- Carries a servo bus adapter and two fuse holders above the circuit boards of a small robot.
- Datum: deck top, middle of the hips; x left, y back, z up.
- Deck: 2.2 x 13 screws come up through 6 mm of it at (20, 36) and (31, 36).
- A board below ends at y = 32, its solder tails at z = 18; wires pass over it.
- A battery pack stands behind it, x = -12 to 12, from y = 35 back, top at z = 28; it lifts out upward.
- Adapter: 42 x 27 x 1.6, no screw holes, corner at (8, 5), underside z = 30.5, tails 1.6 long. Nylon washers, 8 mm, may grip its edge.
- Fuse holders: 22 x 12, middles at (-12, 27) and (-20, 7), at z = 30.5; screw eyes at y = 17, 4 above their base.
- Loads: a screwdriver, 30 N down at (46, 11.5); a fuse pushed in, 20 N at (-20, 7).
- Indoors; 20 a year.

There is free footing behind the lower board only beside the battery pack, so the tray reaches forward from one pedestal at the rear, 4 mm to the side of the pack. The tray ends 1 mm in front of the pack, which lifts out past it. The pedestal is 19 wide and 7 mm deep and starts 0.5 mm behind that board. A screwdriver's 30 N acts 24.5 mm in front of it and 20.5 to the side, about 6 MPa in all. A sloped knee stiffens the corner under the tray.

I print it in PLA on the tray's end, so that the layers run up the pedestal and its bending does not pull them apart. In the tray it does: a fuse's 20 N acts 36 mm to the side of the pedestal and puts about 10 MPa across the layers at the top of the rim. Printed PLA bears some 25 MPa that way, so it holds.

The adapter has no holes. It lies on a 1.2 mm ledge with 2.2 mm of room for its tails, and three screws beside it press washers onto its edge. The tray's underside is at z = 24.5, which leaves 6.5 mm over the solder tails for wires. The shelf beside the adapter is flat, with 4 mm bosses under the fuse holders' eyes.

CAD program (build123d, mm):

```python
"""Adapter holder. A tray on a pedestal behind the lower board. The adapter lies on its ledge, with room under it for the solder tails; a shelf beside it carries the two fuse holders. Here z = 0 lies 28 below the deck's top."""

from build123d import *

PILOT = 1.7
PLAY = 0.3
DECK_Z, DECK_T = 22, 6
DECK_TOP = DECK_Z + DECK_T
DECK_X = 60
ADAPTER_SCREWS = [(20, 36), (31, 36)]
PCB_T = 1.6
TAIL_ROOM = 2.2
ADAPTER_AT, ADAPTER_SIZE, ADAPTER_Z = (8, 5), (42, 27), 58.5
TRAY_T, TRAY_RIM, TRAY_LEDGE, PEDESTAL = 6, 2, 1.2, (19, 7)
TRAY_WASHER, TRAY_OFFSET = (2.7, 8, 0.8), 2.2  # three washers reach 1.8 over the adapter, which has no holes
TRAY_SCREWS = [(18, -TRAY_OFFSET), (12, ADAPTER_SIZE[1] + TRAY_OFFSET), (34, ADAPTER_SIZE[1] + TRAY_OFFSET)]
LEG_FUSES = {1: (-12, 27, 180), -1: (-20, 7, 0)}  # x, y and turn, on a shelf of the tray
BOSS_D = 5
BOSS_H = 4
FUSE_BODY = (22, 12, 10)
FUSE_EYE = 10
CUT = Mode.SUBTRACT


def block(xs, ys, zs, mode=Mode.ADD):
    """A box between two values on each axis."""
    with Locations(tuple(sum(v) / 2 for v in (xs, ys, zs))):
        Box(*(abs(b - a) for a, b in (xs, ys, zs)), mode=mode)


def rods(axis, places, d, span, mode=Mode.ADD):
    """Round bosses or holes along an axis; places are in the other two coordinates, in the order x, y, z."""
    k = "xyz".index(axis)
    turn = ((0, 90, 0), (90, 0, 0), (0, 0, 0))[k]
    with Locations(*[(*p[:k], sum(span) / 2, *p[k:]) for p in places]):
        Cylinder(d / 2, abs(span[1] - span[0]), rotation=turn, mode=mode)


LEG_FUSE_AT = {s: Pos(x, y, ADAPTER_Z) * Rot(0, 0, turn) for s, (x, y, turn) in LEG_FUSES.items()}

(x, y), (long, wide) = ADAPTER_AT, ADAPTER_SIZE
px, py = sum(p[0] for p in ADAPTER_SCREWS) / 2, ADAPTER_SCREWS[0][1]
under, top, back = ADAPTER_Z - TRAY_T, ADAPTER_Z + PCB_T, py + PEDESTAL[1] / 2
clamps = [(x + u, y + v) for u, v in TRAY_SCREWS]
eyes = [tuple((place * Pos(0, FUSE_EYE, 0)).position)[:2] for place in LEG_FUSE_AT.values()]
depth = (y - TRAY_RIM, y + wide + TRAY_RIM)
with BuildPart() as part:
    block((LEG_FUSES[-1][0] - FUSE_BODY[0] / 2, x + long + TRAY_RIM), depth, (under, top))
    fillet(part.edges().filter_by(Axis.Z), TRAY_RIM)
    block((-DECK_X, x - TRAY_RIM), depth, (ADAPTER_Z, top), CUT)
    with BuildSketch(Plane.YZ.offset(px)):
        Polygon((back, DECK_TOP), (back, ADAPTER_Z), (back - PEDESTAL[1] - 6, ADAPTER_Z), (back - PEDESTAL[1] - 6, under), (back - PEDESTAL[1], under - 6), (back - PEDESTAL[1], DECK_TOP), align=None)
    extrude(amount=PEDESTAL[0] / 2, both=True)
    rods("z", clamps, TRAY_WASHER[1] - 1, (under, top))
    rods("z", eyes, BOSS_D, (ADAPTER_Z, ADAPTER_Z + BOSS_H))
    block((x - PLAY, x + long + PLAY), (y - PLAY, y + wide + PLAY), (ADAPTER_Z, top), CUT)
    block((x + TRAY_LEDGE, x + long - TRAY_LEDGE), (y + TRAY_LEDGE, y + wide - TRAY_LEDGE), (ADAPTER_Z - TAIL_ROOM, top), CUT)
    rods("z", clamps + eyes, PILOT, (under, ADAPTER_Z + BOSS_H), CUT)
    rods("z", ADAPTER_SCREWS, PILOT, (DECK_TOP, DECK_TOP + 9), CUT)

result = part.part
```
